A thumb-operated lever clips a pipette into its holder; this spring keeps the lever shut. Datum: the lever's pivot; x forward, z up, in mm.

- It is mounted in a pocket of the holder: floor facing forward at x 3, 28 wide, from z -15.5 upward, 4 deep. M2.5 threads 9.5 to each side of the middle, at z -9.5.
- The holder's plate reaches back to x -3 and up to z -4.4; the spring passes over it.
- It presses up under the lever at x -22, z 1.6, in a channel 18 wide. That point sinks by 3.4 when the lever opens.
- Force there: at least 4.5 N shut, at most 9.5 N open.
- Opened by hand many times a day, near splashes.
- 400 a year.

There is little height but 25 mm of reach, which suits a bent leaf better than a coil. It is cut by laser from 0.3 mm strip and bent. A foot 25 mm wide with two screw holes stands in the pocket. From it an arm 16 mm wide, free in the lever's channel, rises, turns back over the holder's plate and ends in a tip bent up against the lever.

The force should change little over the 3.4 mm of travel. This arm gives about 1 N/mm: 5 N shut and 8.5 N open. The preload comes from bending the arm higher than it stands when fitted: a spring bent to its fitted shape would give 0 N shut and only about 3.4 N open, and miss the 4.5 N. So the program draws the free spring, with its arm 11° higher: the bend at the root turns by 79°, not 90°, which lifts the tip by about 5 mm.

At 8.5 N the root bears 8.5 N x 25 mm / 0.24 mm³ = 890 MPa. That calls for 301 strip in a full-hard temper, which also resists splashes. The bends have an inner radius of 1.2 mm, four times the thickness. Life over many openings is still to be tested.

The part in build123d (millimetres):

```python
"""Gripper spring. It lifts the pad with 5 N when the gripper is shut, and with 8.5 N when it is open.
The gripper is the thumb-operated lever. The spring is drawn free, as it is bent; when it is fitted, with the lever shut, its arm stands 11 degrees lower.
Origin: the middle of the foot's lower edge, on the pocket's floor, at x 3, z -13.5 from the lever's pivot; x forward, z up."""

import math
from typing import NamedTuple
from build123d import *

UP = (0, 0, 1)
RIGHT = (1, 0, 0)
HANG = (Align.CENTER, Align.CENTER, Align.MAX)
CUT = Mode.SUBTRACT
PITCH = {2: 0.4, 2.5: 0.45, 3: 0.5, 4: 0.7, 5: 0.8}
CLEARANCE = {2: 2.4, 2.5: 2.9, 3: 3.4, 4: 4.5, 5: 5.5}
COUNTERBORE = {2: 4.3, 3: 6, 4: 7.6, 5: 9.5}
LEAF_T = 0.3
LEAF_BEND = 1.2
ROW_Y = 101
HOLDER_X = 139
HOLDER_Z = 156
LEAF_POCKET_Z = 70
LEAF_POCKET_DEPTH = 4
GRIP_PIVOT = (-7, 85.5)
GRIP_REST = 3
LEAF_WAY_TOP = 0.5
LEAF_W, LEAF_ARM_W, LEAF_REACH, LEAF_H, LEAF_TIP = 25, 16, 22, 10.6, 4
LEAF_PRELOAD = 11  # degrees that its arm stands higher when it is free
HOLDER_AT = Pos(HOLDER_X, ROW_Y, HOLDER_Z)
GRIPPER_AT = HOLDER_AT * Pos(GRIP_PIVOT[0], 0, GRIP_PIVOT[1]) * Rot(0, GRIP_REST, 0)
LEAF_AT = HOLDER_AT * Pos(-LEAF_POCKET_DEPTH, 0, LEAF_POCKET_Z + 2)


class Holes(NamedTuple):
    """A group of holes. kind: "clear" or "tap" for a screw of size d, "ream" or "drill" at diameter d. out: the way that their mouths face. sink: depth of a counterbore. lead: chamfer of the mouth."""

    kind: str
    d: float
    depth: float
    out: tuple
    points: list
    through: bool = True
    sink: float = 0
    lead: float = 0


def moved(at, point):
    return tuple(round(v, 4) for v in (at * Pos(*point)).position)


LEAF_SCREWS = Holes("clear", 2.5, LEAF_T, RIGHT, [(LEAF_T, s * 9.5, 4) for s in (-1, 1)])


def rounded(corners):
    """For each corner (point, radius) of a line: where its arc starts, its middle, and where it ends."""
    arcs = []
    for k, (point, r) in enumerate(corners):
        a, b = ((corners[j % len(corners)][0] - point).normalized() for j in (k - 1, k + 1))
        half = math.radians(a.get_angle(b)) / 2
        reach = r / math.tan(half) if r else 0
        arcs.append((point + a * reach, point + (a + b).normalized() * (r / math.sin(half) - r) if r else point, point + b * reach))
    return arcs


def shape(*corners):
    """A flat face through corners (x, y) or (x, y, radius)."""
    if sum(a[0] * b[1] - a[1] * b[0] for a, b in zip(corners, corners[1:] + corners[:1])) < 0:
        corners = corners[::-1]
    arcs, edges = rounded([(Vector(*c[:2]), c[2] if len(c) > 2 else 0) for c in corners]), []
    for arc, following in zip(arcs, arcs[1:] + arcs[:1]):
        if (arc[0] - arc[2]).length > 1e-6:
            edges.append(Edge.make_three_point_arc(*arc))
        if (arc[2] - following[0]).length > 1e-6:
            edges.append(Edge.make_line(arc[2], following[0]))
    return Face(Wire(edges))


def oblong(x0, x1, y0, y1, r=0):
    return shape((x0, y0, r), (x1, y0, r), (x1, y1, r), (x0, y1, r))


def bent(line, t, r):
    """The section of a sheet of thickness t, bent with inner radius r along its middle line."""
    points, sides = [Vector(*p) for p in line], ([], [])
    ways = [(b - a).normalized() for a, b in zip(points, points[1:])]
    for point, a, b in zip(points, ways[:1] + ways, ways + ways[-1:]):
        normal, turn = Vector(*UP).cross(a + b) / (1 + a.dot(b)), a.cross(b).Z
        for side, s in zip(sides, (1, -1)):
            corner = point + normal * (s * t / 2)
            side.append((corner.X, corner.Y, 0 if abs(turn) < 1e-9 else r if turn * s > 0 else r + t))
    return shape(*sides[0], *sides[1][::-1])


def along_y(face, y0, y1, mode=Mode.ADD):
    """Extrudes a face in x and z from y0 to y1."""
    extrude(Plane.XZ.offset(-y0) * face, abs(y1 - y0), dir=(0, y1 - y0, 0), mode=mode)


def along_x(face, x0, x1, mode=Mode.ADD):
    """Extrudes a face in y and z from x0 to x1."""
    extrude(Plane.YZ.offset(x0) * face, abs(x1 - x0), dir=(x1 - x0, 0, 0), mode=mode)


def bore(*groups):
    for holes in groups:
        steps = [(CLEARANCE[holes.d] if holes.kind == "clear" else holes.d, holes.depth)]
        if holes.sink:
            steps.append((COUNTERBORE[holes.d], holes.sink))
        if holes.kind == "tap" and not holes.through:
            steps.append((holes.d - PITCH[holes.d], holes.depth + 3 * PITCH[holes.d]))
        with Locations(*[Plane(p, z_dir=holes.out) for p in holes.points]):
            for d, depth in steps:
                Cylinder(d / 2, depth, align=HANG, mode=CUT)
            if holes.lead:
                Cone(holes.d / 2, holes.d / 2 + holes.lead, holes.lead, align=HANG, mode=CUT)


def leaf_line():
    """The leaf stands in the holder's pocket; its tip bears under the gripper's pad at x, z when it is fitted. The line is that of the free leaf."""
    x, _, z = moved(LEAF_AT.inverse() * GRIPPER_AT, (-LEAF_REACH, 0, LEAF_WAY_TOP - LEAF_T / 2))
    root = Pos(LEAF_T / 2, LEAF_H, 0)
    free = root * Rot(0, 0, -LEAF_PRELOAD) * root.inverse()  # turns the arm up about its root
    return [(LEAF_T / 2, 0), (LEAF_T / 2, LEAF_H), moved(free, (x + LEAF_TIP, LEAF_H, 0)), moved(free, (x, z, 0))]


LEAF_SHOULDER = 7.5

with BuildPart() as leaf:
    along_y(bent(leaf_line(), LEAF_T, LEAF_BEND), -LEAF_ARM_W / 2, LEAF_ARM_W / 2)
    along_x(oblong(-LEAF_W / 2, LEAF_W / 2, 0, LEAF_SHOULDER, 2.5), 0, LEAF_T)
    bore(LEAF_SCREWS)

result = leaf.part
```
